- Job: carry a pick and place head along a dovetail rail, and lock it by hand where the mould needs it.
- Datum: the rail's top face and centre line.
- Rail: 76 mm wide at the top, 5 mm of upright edge, then 60 degree flanks running inward; 18 mm high. It is bolted on feet 82 mm wide, which the saddle must pass over.
- A flat brass gib, 12 x 5 mm and 114 mm long, leans on one flank. Two M6 screws press it at ±35 mm along, 8 mm below the datum.
- On top stands a column with a sole of 114 x 82 mm and four M6 screws at ±49 along and ±31 across.
- Load: under 20 kg, plus up to 165 N across the rail, acting 370 mm below the datum, when a sprue sticks.
- Yearly need: 150.

The saddle is a C45 block of 116 x 100 x 36 mm, milled and blackened. The running face and both flanks are cut in one set-up, so they stay parallel along the slide.

The skirts reach 14 mm down, which leaves 4 mm above the feet. One flank fits the rail with 0.05 mm of play. The other side has room for the gib plus 0.5 mm, and the screws take that up. The block is 8 mm wider on the gib side, so each M6 screw still has about 11 mm of thread behind the gib.

Above the rail the block is 22 mm thick. The column's M6 threads are 13 mm deep, and their drill points end about 5 mm short of the running face. The length of 116 mm supports the whole 114 mm sole.

CAD program (build123d, mm):

```python
"""Saddle."""

from math import radians, sin, tan
from build123d import *

UP = (0, 0, 1)
REAR = (1, 0, 0)
FAR = (0, 1, 0)
NEAR = (0, -1, 0)


def four(a, b):
    return [(-a, -b), (a, -b), (a, b), (-a, b)]


def pair(a, *others):
    return [(side * a, b) for b in others for side in (-1, 1)]


M3, M4, M5, M6, M7, M8 = (3, 0.5), (4, 0.7), (5, 0.8), (6, 1), (7, 1), (8, 1.25)
M10_FINE = (10, 1.25)
M12_FINE = (12, 1)
M12_GLAND = (12, 1.5)
M16_FINE = (16, 1.5)
M22_FINE = (22, 1.5)
G18, G14 = (9.73, 0.907), (13.16, 1.337)  # ISO 228 G1/8 and G1/4
TAP_DRILL = {M3: 2.5, M4: 3.3, M5: 4.2, M6: 5, M7: 6, M8: 6.8, M10_FINE: 8.8, M12_FINE: 11, M12_GLAND: 10.5, M16_FINE: 14.5, M22_FINE: 20.5, G18: 8.8, G14: 11.8}
COLUMN_SCREWS = four(49, 31)
RAIL_W = 76
RAIL_LAND = 5
DOVETAIL = 60
SADDLE_L, SADDLE_NEAR, SADDLE_FAR, SADDLE_T, SADDLE_SKIRT = 116, -54, 46, 22, 14
GIB_BAR = (5, 12)
GIB_ROOM = 0.5
SLIDE_PLAY = 0.05
GIB_SCREWS = pair(35, -8)
GIB_T = GIB_BAR[0] / sin(radians(DOVETAIL))


def facing(point, out, along=None):
    """A place whose z points along out."""
    return Location(Plane(point, along or (REAR if out[0] == 0 else FAR), out))


def on(out, level, pairs):
    """Places on the face that looks along out; each pair gives the other two coordinates."""
    axis = [abs(v) for v in out].index(1)
    return [facing((*p[:axis], level, *p[axis:]), out) for p in pairs]


def block(x0, x1, y0, y1, z0, z1, mode=Mode.ADD):
    with Locations((x0, y0, z0)):
        Box(x1 - x0, y1 - y0, z1 - z0, align=Align.MIN, mode=mode)


def disc(d, z0, z1, place=Location(), mode=Mode.ADD):
    with Locations(place * Pos(0, 0, (z0 + z1) / 2)):
        Cylinder(d / 2, z1 - z0, mode=mode)


def taper(d0, d1, z0, z1, place=Location(), mode=Mode.ADD):
    with Locations(place * Pos(0, 0, z0)):
        Cone(d0 / 2, d1 / 2, z1 - z0, align=(Align.CENTER, Align.CENTER, Align.MIN), mode=mode)


def holes(places, d, depth):
    for place in places:
        disc(d, -depth, 0, place, Mode.SUBTRACT)


def drilled(places, d, depth):
    """Blind holes that end in the drill's point."""
    holes(places, d, depth)
    for place in places:
        taper(0, d, -depth - d / 2 / tan(radians(70)), -depth, place, Mode.SUBTRACT)


def tapped(places, thread, depth):
    """Blind threads, drilled three pitches deeper."""
    holes(places, thread[0], depth)
    drilled(places, TAP_DRILL[thread], depth + 3 * thread[1])


def flank(z):
    """Half the dovetail's width at z, counted from the rail's top."""
    return RAIL_W / 2 + (z + RAIL_LAND) / tan(radians(DOVETAIL))


with BuildPart() as saddle:
    block(-SADDLE_L / 2, SADDLE_L / 2, SADDLE_NEAR, SADDLE_FAR, -SADDLE_SKIRT, SADDLE_T)
    with BuildSketch(Plane.YZ):
        gib = GIB_T + GIB_ROOM
        Polygon((flank(-SADDLE_SKIRT) + SLIDE_PLAY, -SADDLE_SKIRT), (flank(0) + SLIDE_PLAY, 0), (-flank(0) - gib, 0), (-flank(-SADDLE_SKIRT) - gib, -SADDLE_SKIRT), align=None)
    extrude(amount=SADDLE_L, both=True, mode=Mode.SUBTRACT)
    tapped(on(UP, SADDLE_T, COLUMN_SCREWS), M6, 13)
    holes(on(NEAR, SADDLE_NEAR, GIB_SCREWS), M6[0], 16)

result = saddle.part
```
